When a delivery robot bumps into something, its bumper pushes on the 2 mm end wall of an aluminium chassis pan, and this piece, lying inside that wall, must lead the push to the pan's side walls. The pan is 236 mm wide inside; four M6 bumper screws come through its end wall at ±63 mm from the centreline, 23.4 and 42.4 mm below the top edge, and lamp screws keep everything lower than 65 mm below that edge occupied. A 400 N knock up to 288 mm off centre gives a push of 1.1 kN on one pair of screws and a pull of 0.7 kN on the other; two per robot make 800 a year.

Treated as a beam between the side walls, the worst knock bends the middle by about 38 N m at the loaded screws. The 2 mm wall alone, even at its full 111 mm height, would see some 500 MPa. So I add a 6 mm plate of 5052-H32, laser-cut and welded in, which is the same alloy as the pan.

It is 235.6 mm wide, 0.2 mm short of each side wall, so that it drops in and the weld bridges the gap. At 59.4 mm high it stays clear of the lamp's screws. Through the two holes 42 mm of that height is left: 38 N m / 252 mm³ = 150 MPa, under the sheet's yield of about 190.

The screw holes are 8.7 mm, for pressed-in M6 nuts, as nobody can hold a loose nut in there. Bending is low near the centreline, so a slot of 90 × 24 mm between the screws saves about 33 g.

CAD program (build123d, mm):

```python
"""End plate. Drawn as seen from the end, with y up from the ground."""

from build123d import *

CLINCH = {3: (4.2, 6.3, 1.5), 4: (5.4, 7.9, 2), 5: (6.4, 8.7, 2), 6: (8.7, 11, 4)}  # self-clinching nuts: shank, body, height
BOX_Z = 305
CHASSIS_T = 2
DECK_WASHER = (12, 6.4, 1.6)
CHASSIS_TOP = BOX_Z - DECK_WASHER[2]
PAN_W = 240
BRACKET_SCREWS = [(y, z) for y in (-63, 63) for z in (261, 280)]
END_PLATE_T, END_PLATE_Z = 6, 244  # leads a knock on the bumper into the side walls
WEB_CUTOUT, WEB_CUTOUT_Z = (90, 24), 274  # the slot between the screws

with BuildPart() as plate:
    with BuildSketch():
        with Locations((0, END_PLATE_Z)):
            Rectangle(PAN_W - 2 * CHASSIS_T - 0.4, CHASSIS_TOP - END_PLATE_Z, align=(Align.CENTER, Align.MIN))
        with Locations(*BRACKET_SCREWS):
            Circle(CLINCH[6][0] / 2, mode=Mode.SUBTRACT)
        with Locations((0, WEB_CUTOUT_Z)):
            SlotOverall(*WEB_CUTOUT, mode=Mode.SUBTRACT)
    extrude(amount=END_PLATE_T)

result = plate.part
```
